In an outdoor robot's electronics box this part carries the power units above the battery, whose top lies 4 mm below it. From the battery's centre (x forward, y left) it rests on the lips of two cross walls, from x ±106 to ±134, with M5 threads at (±122, ±114) and a 10 mm hole in the front lip at (119, 64), and goes in through a mouth from x −226 to 134, y ±132. M4 screws hold the units, 1.9 kg in all, at (119/−13/−36/−168, 64), (−77/−179, −18), (−77/−179, −78), (23/−39, −70), (72, −44/−100), (27/−55, −18) and (78, 14/−26). M5 posts at (−178/96, ±116) carry another 2.6 kg above, the battery's 30 × 20 mm plug comes up at (78, −6), bumps triple all loads, and 200 are built a year.

This is a shelf that must drop through a mouth and hold everything from above. I cut it by laser from 3 mm aluminium 5052-H32, flat, 321 × 256 mm. It clears the mouth by 4 mm at each side and 3 mm in front.

The rear posts stand 56 mm behind the supporting screws. If they take two thirds of the upper load, tripled, that is 51 N: 2.9 N m in a section of 256 × 3 mm, or about 7 MPa, and the units behind the screws add about 2 MPa. No folded edge is needed.

Nuts can't be held from below, so the M4 and M5 threads are clinched nuts in drilled seats of 5.4 and 6.4 mm. They stand 2 mm out underneath, within the 4 mm gap; only the M4 nut at (119, 64) lies over the front wall's lip, and drops into the 10 mm hole there with 1 mm to spare all round. The plug's opening is 35 × 25 mm, 2.5 mm clear all round. The tray is anodised.

The part in OpenSCAD (millimetres):

```openscad
// Lower tray.

$fn = 96;

BATTERY_PLUG = [78, -6];
BATTERY_NOSE = [30, 20, 15];
BATTERY_SOCKET = [28, 44, 17];
TRAY_SCREW_X = 122;
TRAY_SCREW_Y = 114;
TRAY_T = 3;
TRAY_Y = 128;
TRAY_FROM = -190;
TRAY_TO = 131;
POST_X = [-178, 96];
POST_Y = 116;
EAR = 12;
CLINCH_HOLE_4 = 5.4;
CLINCH_HOLE_5 = 6.4;
SIDES = [1, -1];

TRAY_HOLES = [for (x = SIDES, y = SIDES) [x * TRAY_SCREW_X, y * TRAY_SCREW_Y]];
POSTS = [for (x = POST_X, side = SIDES) [x, side * POST_Y]];
DRIVER = [120, 80, 34];
CONVERTER_24 = [90, 56, 30];
CONVERTER_12 = [90, 44, 26];
CONTACTOR = [44, 44, 40];
PRECHARGE = [50, 22, 18];
CHOPPER = [70, 44, 26];
DRIVERS_AT = [[53, 64], [-102, 64]];
CONVERTER_24_AT = [-128, -18];
CONVERTER_12_AT = [-128, -78];
PRECHARGE_AT = [-8, -70];
CONTACTOR_AT = [72, -72];
CHOPPER_AT = [-14, -18];

module plate(x0, x1, y0, y1, radius) {
    translate([x0 + radius, y0 + radius])
        offset(r = radius)
            square([x1 - x0 - 2 * radius, y1 - y0 - 2 * radius]);
}

module holes(places, diameter) {
    for (place = places)
        translate(place)
            circle(d = diameter);
}

// The clinch holes under the two ears of a device.
module ear_holes(place, size, angle = 0) {
    translate(place)
        rotate(angle)
            holes([for (side = SIDES) [side * (size[0] + EAR) / 2, 0]], CLINCH_HOLE_4);
}

module battery_opening() {
    x = (BATTERY_NOSE[0] + 5) / 2;
    y = (BATTERY_NOSE[1] + 5) / 2;
    translate(BATTERY_PLUG)
        plate(-x, x, -y, y, 4);
}

translate([0, 0, -TRAY_T])
    linear_extrude(height = TRAY_T)
        difference() {
            plate(TRAY_FROM, TRAY_TO, -TRAY_Y, TRAY_Y, 6);
            battery_opening();
            holes(TRAY_HOLES, 6);
            holes(POSTS, CLINCH_HOLE_5);
            for (place = DRIVERS_AT)
                ear_holes(place, DRIVER);
            ear_holes(CONVERTER_24_AT, CONVERTER_24);
            ear_holes(CONVERTER_12_AT, CONVERTER_12);
            ear_holes(PRECHARGE_AT, PRECHARGE);
            ear_holes(CONTACTOR_AT, CONTACTOR, 90);
            ear_holes(CHOPPER_AT, CHOPPER);
            ear_holes(BATTERY_PLUG, BATTERY_SOCKET, 90);
        }
```
